Design the leg that stands under the front left corner of a 66 kg spraying drone and, turned half round, under the rear right one. With x forward and y left from the aircraft's centre and z up from the floor, its upright socket is at x 183, y 164: a 22.3 mm bore, open at z 496, closed at z 531, with a 5 mm cross bolt along y at z 510. Below, it meets the end of a 22.2 mm skid tube on the line y 290, z 21, at x 280, from which a 19.05 mm plug stands out 35 mm forward. The ground must bear the leg beyond x 300, through a 42 mm foam sleeve, and a brace is clamped to it at z 227. Each leg carries 163 N at rest and several times that in a hard landing, on wet soil; 600 are needed a year.

A single tube can run from socket to skid, so no joint lies in the bent part of the leg. I take 6061-T4 tube, 22.225 mm with a 1.5 mm wall; its 19.2 mm bore slides over the skid's plug.

The tube drops straight to z 442, slopes out and forward to a corner at x 434, y 290, and returns along the floor line. Both bends have a 55 mm radius, so one former makes them. They stretch the outer wall by 20%, which would crack T6 tube, so the leg is bent over a mandrel as T4 and then aged to T6. The lower bend meets the floor line at x 339, beyond the required 300, and leaves 59 mm of straight tube for the 35 mm plug.

That contact lies 200 mm sideways from the socket. At rest this gives 163 N × 200 mm = 33 N·m, or 69 MPa. A landing near 3 g gives 207 MPa and approaches yield, at 240 MPa, so drop tests must confirm the wall. A 5.1 mm cross hole takes the socket's bolt.

CAD program (CadQuery, mm):

```python
"""Left leg."""

import cadquery as cq

SHEET = 1.9
ARM_Z = 570
RAIL_H = 64
RAIL_Y = 170
CHORD_W = 12
RAIL_LOW = ARM_Z - RAIL_H / 2
CHORD_Y = RAIL_Y - CHORD_W / 2
BELLY = RAIL_LOW - SHEET
LEG_D, LEG_WALL, LEG_BEND = 22.225, 1.5, 55
CUSHION_D = 42
LEG_X, KNEE_Z, SKID_Y, SKID_CORNER, SKID_END = 183, 442, 290, 434, 280
FOOT_T = 5
FOOT_BOLT = 26
LEG_PATH = [
    (LEG_X, CHORD_Y, BELLY - FOOT_T),
    (LEG_X, CHORD_Y, KNEE_Z),
    (SKID_CORNER, SKID_Y, CUSHION_D / 2),
    (SKID_END, SKID_Y, CUSHION_D / 2),
]


def bent_tube(points, radius, d, bore):
    path = cq.Wire.makePolygon(points).fillet(radius)
    return (
        cq.Workplane("XY", origin=points[0])
        .circle(d / 2)
        .circle(bore / 2)
        .sweep(path)
    )


leg_hole = (
    cq.Workplane("XZ", origin=(LEG_X, CHORD_Y, BELLY - FOOT_BOLT))
    .circle(5.1 / 2)
    .extrude(LEG_D, both=True)
)

result = bent_tube(LEG_PATH, LEG_BEND, LEG_D, LEG_D - 2 * LEG_WALL).cut(leg_hole)
```
